A mill's hand grip spins on this axle, which stands out from the crank arm. The datum is the arm's outer face. Behind it the arm is 6 mm thick round an 8.1 mm hole, then opens into a recess for an 8 mm washer, 1.6 thick, and an M8 lock nut, 9.2 high. Nothing may reach more than 20 mm back, as the hopper passes there. The grip turns on two flanged bushes of 8 mm bore, whose outer flange faces are 70 mm apart and 15 mm across. A standard 8 mm shaft circlip, 0.8 mm thick, keeps it on, and it needs a little end float. The nut is tightened to 15 N m and may need it again with the grip in place, when the axle can be reached only through a 16 mm opening at the grip's outer end. A hand may push 150 N, 47 mm out. Yearly need: 3,000.

A push of 150 N at 47 mm is 7 N m, or 140 MPa in an 8 mm shank, so steel C45 serves; zinc plating protects it from damp hands. It is turned in one piece.

A collar, 15 mm across and 2.5 thick, is drawn against the arm by the nut, so the bending goes into a broad face and not into the thread. The stud is 19 mm long, enough for 2.2 mm to show past the nut. Its thread stops 4 mm short of the collar, and the shank is plain where it bends most.

The journal is 7.96 mm. The circlip's groove, 7.6 mm in diameter and 0.9 wide, begins 72.9 mm out, which leaves the grip at least 0.4 mm of float.

To hold the axle while the nut turns, its outer end has a 4 mm hex socket, 5 deep, which a key reaches through the grip. The hole drilled for it is 7 mm deep, so the broach's chips have somewhere to go.

CAD program (CadQuery, mm):

```python
"""Grip axle. The collar bears on the arm at z = 0, the stud points down, and the grip turns on the journal above."""

import math
import cadquery as cq

PLAY = 0.04
EDGE = 0.5
ARM_T = 12
AXLE_D = 8
AXLE_COLLAR_D = 15
AXLE_COLLAR_L = 2.5
AXLE_OUT = 7
KEY_AF, KEY_DEPTH = 4, 5  # an ISO 2936 hex key holds the axle through the grip's open end while the nut is tightened to 15 N m
KEY_PILOT, KEY_PILOT_DEPTH, KEY_MOUTH = 4.1, 7, 5  # the drilled hole leaves room for the broach's chips
GRIP_BUSH = (AXLE_D, 10, 10, 15, 1)  # one from each end of the grip's bore
GRIP_SEAT = 68
GRIP_FLOAT = 0.4
CLIP_GROOVE_D = 7.6
CLIP_GROOVE_W = 0.9
AXLE_TIP = 2
GRIP_Z = AXLE_COLLAR_L + GRIP_FLOAT / 2 + GRIP_BUSH[4]  # from the arm's outer face
CLIP_Z = GRIP_Z + GRIP_SEAT + GRIP_BUSH[4] + GRIP_FLOAT / 2
AXLE_L = CLIP_Z + CLIP_GROOVE_W + AXLE_TIP

stud = cq.Workplane("XY").circle(AXLE_D / 2).extrude(-(ARM_T + AXLE_OUT)).faces("<Z").edges().chamfer(2 * EDGE)
collar = cq.Workplane("XY").circle(AXLE_COLLAR_D / 2).extrude(AXLE_COLLAR_L)
journal = cq.Workplane("XY").circle((AXLE_D - PLAY) / 2).extrude(AXLE_L).faces(">Z").edges().chamfer(EDGE)

clip_groove = (
    cq.Workplane("XY", origin=(0, 0, CLIP_Z))
    .circle(AXLE_D / 2)
    .circle(CLIP_GROOVE_D / 2)
    .extrude(CLIP_GROOVE_W)
)

pilot = (
    cq.Workplane("XZ", origin=(0, 0, AXLE_L))
    .polyline(
        [
            (0, 0),
            (KEY_MOUTH / 2, 0),
            (KEY_PILOT / 2, -(KEY_MOUTH - KEY_PILOT) / 2),
            (KEY_PILOT / 2, -KEY_PILOT_DEPTH),
            (0, -KEY_PILOT_DEPTH - KEY_PILOT / 2 / math.tan(math.radians(59))),
        ]
    )
    .close()
    .revolve(360, (0, 0, 0), (0, 1, 0))
)

key = (
    cq.Workplane("XY", origin=(0, 0, AXLE_L))
    .polygon(6, KEY_AF / math.cos(math.radians(30)))
    .extrude(-KEY_DEPTH)
)

axle = stud.union(collar).union(journal).cut(clip_groove).cut(pilot).cut(key)

result = axle
```
